Please design the contact piece for the main fingers of a 1600 A circuit breaker. Each pole has five such fingers beside two arcing ones, which take the arc.

The finger is copper, 5 mm thick, and its neighbours follow at 5.8 mm pitch. The piece sits on the finger's edge, on a land 11.5 mm long whose corners are rounded to 1 mm. The lower corner is blunt, about 135°, so the land is flat from 0.4 to 10.5 mm above its lower end. With the breaker closed, this land stands 2 mm from the face of the fixed contact, which is 12.5 mm high and starts 0.5 mm above the land's lower end.

The finger rocks 6.5° as it closes: the upper end touches first, then the faces lie flat. Springs press with an estimated 66 N. If the arcing fingers carried nothing, each main finger would take 1600 / 5 = 320 A. A fault brings about 15 kA.

It must last 12,000 operations, indoors. Quantity: 45,000 a year.

Bare copper would oxidise and heat at the touching point, so the finger gets a small pad of silver-nickel. The silver keeps the resistance low, and the nickel makes it harder against wear and welding. Pressing and sintering gives the finished block without cutting waste, which counts with silver at 45,000 pieces a year.

- **Width, 5 mm:** as thick as the finger. Only 0.8 mm separates neighbours, and each must rock freely.
- **Length, 10 mm:** it covers nearly all of the land and stays within the fixed contact's 12.5 mm. Its lower end goes 0.5 mm above the land's, so that the whole braze lies on the flat. The first touch at the upper end and the closed seat both fall on silver-nickel.
- **Thickness, 2 mm:** it fills the distance between land and fixed contact. It is also the wear reserve, which the life test has to confirm.
- **Current:** 320 A through the 5 × 10 mm braze is 6.4 A/mm², over a path only 2 mm long.

Both faces are flat.

CAD program (OpenSCAD, mm):

```openscad
// Finger tip.

$fn = 96;

FINGER_T = 5;
TIP_T = 2;
TIP_L = 10;

width = FINGER_T;
height = TIP_L;

translate([-width / 2, 0, 0])
    cube([width, height, TIP_T]);
```
